- Task: tow the moving end of an energy chain beside a vertical ram.
- The ram is 80 mm wide. Datum: its centre line on the front face, level with the lower pair of threads.
- Threads in the ram: four M6, at x = ±28, z = 0 and 50 mm.
- The chain is 70 mm wide, centred at x = 83 mm. Its end bracket lies against the same plane as the ram's face and has two M6 holes at x = 65 and 101, z = 32 mm.
- The ram moves at 1 m/s. A hard stop puts up to 150 N on the chain's end, in any direction.
- Quantity: 12 a year. Indoors.

Ram face and chain bracket lie in one plane, so a flat plate joins them and no fold is needed.

The worst load is the one square to the plate: 150 N at 55 mm from the nearer ram screws is 8.3 N·m. Across the 160 mm height, less two screw holes, a 3.42 mm sheet takes that at 29 MPa, so S235 is ample.

The plate runs from the ram's far edge to the chain's outer edge, 158 mm. Its lower outer corner, which carries nothing, is cut off at 45°, and all corners are rounded to 6 mm for the hands that work there.

It is laser-cut complete with its six 6.6 mm holes, then powder coated.

CAD program (FreeCAD, mm):

```python
"""Chain hanger. z = 0 is the plate's lower edge, 90 below the brief's datum; x = 0 is the ram's centre line and y = 0 its front face."""

import FreeCAD as App
import Part
from FreeCAD import Vector

RAM_W = 80
STOUT = 3.42
LIFT_CHAIN_W = 70
LIFT_CHAIN_X = 83
LIFT_MOVING_Z = 3040
HANGER_Z, HANGER_H, HANGER_SLOPE = 2940, 160, 70
CLEARANCE = {3: 3.4, 4: 4.5, 5: 5.5, 6: 6.6, 8: 9, 10: 11, 16: 17.5}


def clearance(points, m):
    """Through holes for M screws, at (x, z) points."""
    return [Part.makeCylinder(CLEARANCE[m] / 2, STOUT + 2, Vector(x, -1, z), Vector(0, 1, 0)) for x, z in points]


def grid(a, b, centre=(0, 0)):
    """The corners of a rectangle a by b; two points if one side is 0."""
    return sorted({(centre[0] + i * a / 2, centre[1] + j * b / 2) for i in (-1, 1) for j in (-1, 1)})


CHAIN_SCREW_X, CHAIN_SCREW_PITCH = 22, 36  # from the chain's end, and across it

HANGER_SCREWS = grid(56, 50, (0, HANGER_H - 45))
HANGER_HOLES = {
    "ram": clearance(HANGER_SCREWS, 6),
    "chain": clearance(grid(CHAIN_SCREW_PITCH, 0, (LIFT_CHAIN_X, LIFT_MOVING_Z + CHAIN_SCREW_X - HANGER_Z)), 6),
}

edge = LIFT_CHAIN_X + LIFT_CHAIN_W / 2
corners = [(-RAM_W / 2, 0), (edge - HANGER_SLOPE, 0), (edge, HANGER_SLOPE), (edge, HANGER_H), (-RAM_W / 2, HANGER_H)]
outline = Part.makePolygon([Vector(x, 0, z) for x, z in corners + corners[:1]])
hanger = Part.Face(outline).extrude(Vector(0, STOUT, 0))
hanger = hanger.makeFillet(6, [e for e in hanger.Edges if e.BoundBox.YLength > STOUT / 2])
hanger = hanger.cut([hole for holes in HANGER_HOLES.values() for hole in holes])

result = hanger
Part.show(result)
```
